Four upright members carry the top of a rolling test stand for a robot arm; with two stands a year, that makes 8. Each stands on a 90 mm square beam, whose top is the datum, and ends flush with the stand's top at 1,170 mm. Rails 90 mm square meet it at several heights, joined by 6 mm plates with M8 screws in rows 45 mm apart on its outer faces; a further 6 mm plate lies on its upper end, with four M8 screws on a 45 mm square. The front pair also holds the edge of a 9.5 mm panel, 13 mm deep. The arm's overhang loads a member with up to 3 kN along its length, indoors, and rails may have to be moved later.

Plates on several faces, a panel edge and rails that may move all ask for slots along the whole length. Stock 90 x 90 aluminium profile has them: two 10.2 mm slots on each face, 45 mm apart, which match the screw rows and take the 9.5 mm panel with 0.7 mm of play. A welded steel tube would need every hole placed beforehand.

Strength is no issue: the section has about 2,600 mm², so 3 kN gives 1.2 MPa. The width follows from the rails, whose faces must lie flush under the plates.

The piece is sawn to 1,170 mm. Only the upper end is worked further. The profile's four core holes already stand on a 45 mm square, so they are tapped M8, 22 mm deep, for the top plate. The lower end stays plain, since side plates hold it to the beam.

The part in CadQuery (millimetres):

```python
"""Post, along z about its middle: the beam's top, from which the brief measures, is at z = -585, and the tapped upper end at z = 585."""

import cadquery as cq

CORE = {3: 2.5, 4: 3.3, 5: 4.2, 6: 5, 8: 6.8, 10: 8.5, 12: 10.2}
PROFILE, SLOT_PITCH, SLOT, LIP, SLOT_ROOM, SLOT_DEPTH = 90, 45, 10.2, 4.5, 20, 13.5  # profile 90 x 90, slot 10
POST = 1170


def profile_outline():
    half, side = PROFILE / 2, []
    groove = [(SLOT / 2, 0), (SLOT / 2, LIP), (SLOT_ROOM / 2, LIP), (SLOT_ROOM / 2, 9), (5.5, SLOT_DEPTH)]
    for middle in (-SLOT_PITCH / 2, SLOT_PITCH / 2):
        side += [(middle - u, v - half) for u, v in groove] + [(middle + u, v - half) for u, v in reversed(groove)]
    return four_times([(1.5 - half, -half), *side, (half - 1.5, -half)])


def four_times(points):
    return [p for turn in (lambda x, y: (x, y), lambda x, y: (-y, x), lambda x, y: (-x, -y), lambda x, y: (y, -x)) for p in (turn(*q) for q in points)]


def profile_voids():
    """The cross-shaped room in the middle and one in each corner."""
    cross = four_times([(-14, -14), (-14, -28), (-9.5, -33), (-9.5, -42), (9.5, -42), (9.5, -33), (14, -28)])
    return [cross, *zip(*[four_times([p]) for p in ((35.5, 35.5), (42, 35.5), (42, 42), (35.5, 42))])]


PROFILE_CORES = four_times([(SLOT_PITCH / 2, SLOT_PITCH / 2)])
END_THREAD = 22
length = POST

profile = cq.Workplane("XY", origin=(0, 0, -length / 2)).polyline(profile_outline()).close()
for void in profile_voids():
    profile = profile.polyline(list(void)).close()
bar = profile.pushPoints(PROFILE_CORES).circle(CORE[8] / 2).extrude(length)

result = (
    bar.faces(">Z")
    .workplane(origin=(0, 0, length / 2))
    .pushPoints(PROFILE_CORES)
    .hole(8, END_THREAD)
)
```
